A phone clamp is locked at its angle by this finger-turned nut, which runs on a 1/4-20 steel stud and must also offer a 1/4-20 thread at its outer end for a small accessory. Outward from the face of a steel washer, a spring washer 12 mm across fills the first 0.5 mm, a brass threaded bush, knurled outside, 9.6 across and 9.5 long follows, and the stud ends at 5.9 mm; the arm's back lies 0.5 mm below the datum. Fingers apply about 0.3 N m, and 30,000 are needed each year.

The brass does the pulling, so the plastic only has to pass on torque. I mould ABS round the bush. The bush's own inner end bears on the spring washer, and the plastic hub stops 0.3 mm behind it and never takes the clamping force.

At 21.5 mm across, 0.3 N m needs 28 N at the rim. Twelve flutes 0.9 mm deep give fingers something to push on, and they run along the mould's draw with 1° of draft.

The body is 10.5 mm high. Its outer face has an 8.8 mm opening with a lip 0.5 mm thick over the bush's edge, which keeps the bush in when an accessory pulls on it. Behind the stud's end about 4 mm of thread stays free for that accessory. A deep ring recess from the arm's side leaves a 2 mm top and avoids sink marks. The skirt stands 0.5 mm off the arm.

The model, in OpenSCAD:

```openscad
// Clamp nut. Along +z from its skirt, which stands just off the arm; moulded over its bush.

$fn = 192;

WALL = 2.0;
DRAFT = 1.0;  // degrees
BUSH_D = 9.6;
BUSH_CHAMFER = 0.3;
WAVE_T = 0.5;
NUT_D = 21.5;
NUT_H = 10.5;
NUT_FLUTES = 12;
NUT_MOUTH = 8.8;
NUT_BUSH_TOP = NUT_H - 0.5;
eps = 0.01;

top = NUT_H;
r = BUSH_D / 2;
lip = NUT_BUSH_TOP;
c = BUSH_CHAMFER;
hub = WAVE_T + BUSH_CHAMFER;

// A fluted prism, narrowing as it rises.
module fluted(d, flutes, radius, depth, height, angle) {
    slope = tan(angle);
    difference() {
        cylinder(h = height, r1 = d / 2, r2 = d / 2 - height * slope);
        for (i = [0 : flutes - 1])
            rotate([0, 0, (i + 0.5) * 360 / flutes])
                translate([d / 2 + radius - depth, 0, -eps])
                    cylinder(h = height + 2 * eps,
                             r1 = radius - eps * slope,
                             r2 = radius + (height + eps) * slope);
    }
}

// The hollow of the skirt: a round-bottomed groove about the hub, and the hub's set-back.
module skirt_hollow(radius = 0.6) {
    below = 2 * radius;
    rotate_extrude() {
        offset(r = radius) offset(delta = -radius)
            polygon([[6.5, -below], [8.4, -below], [8.4, 0], [8.25, top - WALL],
                     [6.65, top - WALL], [6.5, hub]]);
        translate([0, -below]) square([7, hub + below]);
    }
}

// The seat of the bush, and the mouth over it.
module bush_seat() {
    rotate_extrude()
        polygon([[0, -eps], [r, -eps], [r, lip - c], [r - c, lip],
                 [NUT_MOUTH / 2, lip], [NUT_MOUTH / 2, top + eps], [0, top + eps]]);
}

difference() {
    intersection() {
        fluted(NUT_D, NUT_FLUTES, 2.4, 0.9, top, DRAFT);
        rotate_extrude()
            polygon([[0, 0], [NUT_D, 0], [NUT_D, top - 6], [NUT_D / 2 + 0.3, top - 1],
                     [NUT_D / 2 - 0.9, top], [0, top]]);
    }
    skirt_hollow();
    bush_seat();
}
```
